A drone's battery has twelve upright 18650 cells, 18.4 mm across, in two rows of six on a 19.7 mm pitch. One holder goes on each end of the cells; the two should be the same part.

- Copper links 0.3 mm thick lie on the cells' ends: strips 12 mm wide along each row, and at the front of the lower end one 31.7 mm square across both rows.
- At the rear of the upper end, two strips run on past the holder's end.
- Balance wires, 1.2 mm thick and up to three abreast, run aft along the middle, and some pass from one end of the pack to the other between the cells. At the rear of the upper end they lie in two layers, 2.4 mm high.
- A flat sheet covers the outside. The upper one, 0.5 mm thick, has a slot over the wires, 4 mm wide and 30 mm long from its rear edge. The lower holder stands on the lower one with 558 g of cells, also in a 10 g landing.
- Width 45 mm and length 125 mm at most.
- It must not feed a fire.
- 8,000 a year.

Twelve pockets, troughs and wire ways in one piece, 8,000 times a year, point to moulding. PC-ABS of V0 grade puts itself out.

The holder is 5 mm high. The inner 3 mm is a grid of 18.7 mm pockets with 1 mm walls between them. The outer 2 mm forms side rails, a front wall and a two-ribbed spine. The cells' rims rest on these, and the links lie sunk between them with 0.35 mm to spare, so the load (55 N at 10 g) goes past the copper into the sheet.

The spine starts 0.35 mm behind the square link, which leaves it its room. The rear is open for the strips that run out.

Wires lie in a 4.6 mm channel between the spine's ribs, some enter through a 2.4 mm gap, and pass from end to end through 5 mm holes between the cells. The channel is 2 mm deep, so where the wires lie in two layers they stand 0.4 mm out of it, into the upper sheet's slot. Small blind holes core the thick spots of the rim, and the sides have 0.6° of draft.

The model, in CadQuery:

```python
"""Cell holder. The cells stand on its rails, its front wall and the two ribs of its spine, which bear on the pack's floor.
The links lie sunk between these, and the balance wires in the spine's channel."""

import cadquery as cq

CELL_D = 18.4
CELL_PITCH = 19.7
CELL_ROW = 6
CELL_PLAY = 0.3
LINK_W = 12
LINK_OVER = 6
LINK_CORNER = 2
LINK_PLAY = 0.35
HOLDER_W, HOLDER_L, HOLDER_GRID, HOLDER_LIP, HOLDER_CORE, HOLDER_DRAFT = 40.4, 119.2, 3, 2, 5, 0.6
HOLDER_TROUGH, HOLDER_SPINE = CELL_PITCH + LINK_W + 2 * LINK_PLAY, CELL_PITCH - LINK_W - 2 * LINK_PLAY
HOLDER_CHANNEL, HOLDER_GAP = 4.6, 2.4  # for the balance wires, between the spine's two ribs and through them
RIM_CORE, RIM_CORE_DEEP = 3, 2  # cores out the holder's rim between the cells
CELL_YS = [(k - (CELL_ROW - 1) / 2) * CELL_PITCH for k in range(CELL_ROW)]

high, wall, bridge_end = HOLDER_LIP + HOLDER_GRID, CELL_YS[0] - LINK_OVER - LINK_PLAY, CELL_YS[1] + LINK_OVER + LINK_PLAY
from_front = (True, False, False)

outline = cq.Sketch().rect(HOLDER_W, HOLDER_L).vertices().fillet(3)
part = (
    cq.Workplane("XY", origin=(0, 0, high))
    .placeSketch(outline)
    .extrude(-high, taper=HOLDER_DRAFT)
    .faces("<Z")
    .edges()
    .chamfer(0.8)
)

spine = cq.Workplane("XY", origin=(0, bridge_end, 0)).box(HOLDER_SPINE, HOLDER_L, HOLDER_LIP, centered=from_front)
channel = cq.Workplane("XY", origin=(0, bridge_end, 0)).box(HOLDER_CHANNEL, HOLDER_L, HOLDER_LIP, centered=from_front)
gap = cq.Workplane("XY", origin=(0, 2 * CELL_PITCH, 0)).rect(CELL_PITCH, HOLDER_GAP).extrude(HOLDER_LIP)
trough = (
    cq.Workplane("XY", origin=(0, wall, 0))
    .box(HOLDER_TROUGH, HOLDER_L, HOLDER_LIP, centered=from_front)
    .edges("|Z")
    .fillet(LINK_CORNER)
    .cut(spine)
    .union(channel)
    .union(gap)
)

# the holder's workplane lies on its top
result = (
    part.cut(trough)
    .rarray(CELL_PITCH, CELL_PITCH, 2, CELL_ROW)
    .circle((CELL_D + CELL_PLAY) / 2)
    .cutBlind(-HOLDER_GRID)
    .rarray(CELL_PITCH, CELL_PITCH, 1, CELL_ROW - 1)
    .circle(HOLDER_CORE / 2)
    .cutBlind(-HOLDER_GRID)
    .rarray(HOLDER_W - 2 * RIM_CORE, CELL_PITCH, 2, CELL_ROW - 1)
    .circle(RIM_CORE / 2)
    .cutBlind(-RIM_CORE_DEEP)
    .pushPoints([(0, RIM_CORE - HOLDER_L / 2)])
    .circle(RIM_CORE / 2)
    .cutBlind(-RIM_CORE_DEEP)
)
```
